- Covers a hot ultrasonic bath to hold in steam and noise. It is laid on and lifted off by one hand, with no hinge.
- Datum: the top plane of the tank's rim, centre of the plan.
- The rim is flat from 308 x 158 to 320 x 170 mm. The mouth below it is 300 x 150 mm with 32 mm corners.
- It must not slide off when knocked.
- Liquid stands 30 mm below the datum before parts go in, and higher after.
- Basket ears reach to 11 mm below it, 115 to 135 mm from the centre lengthwise. Folded wire bails reach to 13.5 mm below it, from 54 mm outward.
- A grip strap 74 x 18 mm will be welded on; it must not stand above the lid.
- Steam and detergent at 80 °C; 3,000 a year.

One shallow pressing in 0.6 mm stainless 304 does the whole job. At 320 x 170 mm it weighs about 0.28 kg, so it lifts with 3 N.

The middle is sunk 10 mm as a panel of 290 x 138 mm. It drops into the mouth and stops the lid from sliding off, with some 7 mm of shift left. Its underside clears the basket's ears by 1 mm, which sets the depth. The panel's walls slope 35° from vertical, so the lid guides itself into the mouth and presses easily.

In the centre, a round ledge 2 mm deeper takes the ends of the strap. Inside it a dish of 60 mm diameter and 11 mm depth makes room for fingertips. The dish ends 23 mm below the rim, 7 mm above the liquid before parts raise it, and lies inside the folded bails. The edge is trimmed and then rounded by polishing.

The lid can burn a bare hand. Over steam at 80 °C the steel round the fingertips can reach some 70 °C, 15 °C above the 55 °C at which bare metal burns within ten seconds. So a hot-surface sign 20 mm high is etched dark into the panel beside the ledge, 0.05 mm deep, after polishing, and the manual must call for a heat-proof glove whenever the bath is hot. A gloved fingertip is some 16 mm thick but finds only 10 mm under the edges of a flat strap, so the strap's designer is asked to bend it up 8 mm between its ends. That leaves 18 mm, and the strap's crown, 2.8 mm above its underside, stays 1.2 mm below the lid's top (12 - 8 - 2.8). Bends that slope at 45° leave 44 mm of flat strap over the dish (60 - 2 x 8), so the same designer is asked to shorten the crown from 56 to 40 mm at its foot.

The model, in CadQuery:

```python
"""Lid."""

from math import atan2, cos, radians, sin, tan
import cadquery as cq

LID_L, LID_W, LID_R, LID_T = 320, 170, 7, 0.6
PANEL_L, PANEL_W, PANEL_R, PANEL_DEPTH, PANEL_SLOPE = 290, 138, 24, 10, 35
LEDGE_D, LEDGE_DEPTH, DISH_D, DISH_DEPTH = 82, 2, 60, 11
SIGN_H, SIGN_LINE, SIGN_X, SIGN_DEPTH = 20, 1.2, 65, 0.05  # hot-surface sign, etched dark


def under_lid(t, margin=10):
    """All that lies t or more under the lid's top face, which is z = 0."""
    ledge = -PANEL_DEPTH - LEDGE_DEPTH - t
    shift = t * tan(radians(22.5))
    grow = t * tan(radians(45 - PANEL_SLOPE / 2))

    outline = (
        cq.Sketch()
        .rect(PANEL_L + 2 * grow, PANEL_W + 2 * grow)
        .vertices()
        .fillet(PANEL_R + grow)
    )
    panel = (
        cq.Workplane(cq.Plane((0, 0, -t), (1, 0, 0), (0, 0, -1)))
        .placeSketch(outline)
        .extrude(PANEL_DEPTH, taper=PANEL_SLOPE)
        .faces("<Z")
        .edges()
        .fillet(4 + t)
    )
    brim = cq.selectors.BoxSelector(
        (-LID_L / 2, -LID_W / 2, -t - 1), (LID_L / 2, LID_W / 2, -t + 1)
    )
    body = (
        cq.Workplane("XY", origin=(0, 0, -40))
        .box(LID_L + 2 * margin, LID_W + 2 * margin, 40 - t, centered=(True, True, False))
        .cut(panel)
        .faces(">Z")
        .edges(brim)
        .fillet(4 - t)
    )

    # finger dish inside a ledge for the grip
    edge = LEDGE_D / 2 + shift
    lip = DISH_D / 2 + shift
    half_angle = atan2(DISH_DEPTH, lip)
    dish_r = lip / sin(2 * half_angle)
    bottom = ledge - DISH_DEPTH
    dish = (
        cq.Workplane("XZ")
        .moveTo(0, bottom)
        .lineTo(0, ledge + LEDGE_DEPTH)
        .lineTo(edge, ledge + LEDGE_DEPTH)
        .lineTo(edge - LEDGE_DEPTH, ledge)
        .lineTo(lip, ledge)
        .threePointArc(
            (dish_r * sin(half_angle), bottom + dish_r * (1 - cos(half_angle))),
            (0, bottom),
        )
        .close()
        .revolve(360, (0, 0, 0), (0, 1, 0))
    )
    body = body.cut(dish)

    def circles(*radii):
        return body.edges("%CIRCLE").filter(
            lambda e: any(abs(e.radius() - r) < 1e-3 for r in radii)
        )

    body = circles(edge - LEDGE_DEPTH).fillet(2 + t)
    body = circles(lip, edge).fillet(3 - t)
    return body


def hot_sign():
    """Cutter for the sign: a triangle round three waves over a bar."""
    plane = cq.Plane((SIGN_X, 0, -PANEL_DEPTH - SIGN_DEPTH), (0, 1, 0), (0, 0, 1))
    size = SIGN_H * 4 / 3
    frame = (
        cq.Workplane(plane)
        .polygon(3, size)
        .polygon(3, size - 4 * SIGN_LINE)
        .extrude(1)
    )
    marks = cq.Workplane(plane).moveTo(-3.6, 0).rect(SIGN_LINE, 12)
    for y in (-3, 0, 3):
        marks = (
            marks.moveTo(-1.8, y - 0.5)
            .threePointArc((-0.55, y + 0.2), (0.7, y - 0.5))
            .threePointArc((1.95, y - 1.2), (3.2, y - 0.5))
            .lineTo(3.2, y + 0.5)
            .threePointArc((1.95, y - 0.2), (0.7, y + 0.5))
            .threePointArc((-0.55, y + 1.2), (-1.8, y + 0.5))
            .close()
        )
    return frame.union(marks.extrude(1))


blank = (
    cq.Workplane("XY", origin=(0, 0, -40))
    .box(LID_L, LID_W, 40, centered=(True, True, False))
    .edges("|Z")
    .fillet(LID_R)
)

result = under_lid(0).cut(under_lid(LID_T)).intersect(blank).cut(hot_sign())
```
